Feeds current to one face of a wet, platinum-coated actuator strip in a robotic fish. One sits on each side of the strip.

Datum: the line where the strip leaves its clamp, on the strip's face.

- The clamp grips the last 10 mm of the strip, which is 8 mm high.
- The contact lies between strip and clamp nose, in a gap of 0.3 mm.
- The nose is 2.5 mm thick and 8 mm high. It reaches 1 mm past the datum with rounded edges, and stays that thin for 4.3 mm ahead of it.
- A stranded lead, 1.1 mm over its jacket, is soldered to the nose's outer side.
- Current: 0.3 A, and 0.6 A at each reversal.
- Nickel must not touch the water here, since it corrodes beside platinum.
- It wears, so it must slide off astern.
- Ten a year.

I make it a clip that wraps the nose, so one piece of metal reaches from the strip to the solder joint and still pulls off backwards.

Copper solders well and bends easily. The gap sets its thickness at 0.3 mm. At 8 mm wide that is 2.4 mm² of metal for 0.6 A, so heating is no concern. Gold, 2 µm thick, goes straight on the copper with no nickel beneath. It will wear through in time, which I accept in a part that is meant to be changed.

The long leg is 9.7 mm, 0.3 short of the gripped length, so it doesn't butt against the end of the slot. The short leg is 4 mm, enough for the lead. Between them is a half-round bend of 2.5 mm inside diameter, folded over a mandrel as thick as the nose. The blank is a plain strip, laser-cut.

The model, in OpenSCAD:

```openscad
// Contact. A clip round a jaw's nose: the long leg feeds the strip, the short one takes the lead.
//
// It wears, so only a dab of silicone under the short leg keeps it on: a blade parts that, and it
// slides off astern with its lead, once that is unsoldered at its far end.

$fn = 96;

PLAY = 0.3;
GRIP = 10;
CLAMP_H = 8;
NOSE_T = 2.5;
CONTACT_T = 0.3;
CONTACT_RETURN = 4;
CONTACT_L = GRIP - PLAY;

middle = CONTACT_T + NOSE_T / 2;

module profile() {
    difference() {
        union() {
            translate([0, middle]) circle(middle);
            translate([-CONTACT_L, 0]) square([CONTACT_L, middle]);
            translate([-CONTACT_RETURN, middle]) square([CONTACT_RETURN, middle]);
        }
        translate([0, middle]) circle(NOSE_T / 2);
        translate([-GRIP, CONTACT_T]) square([GRIP, NOSE_T]);
    }
}

module contact() {
    rotate([90, 0, 0])
        linear_extrude(CLAMP_H, center = true)
            profile();
}

contact();
```
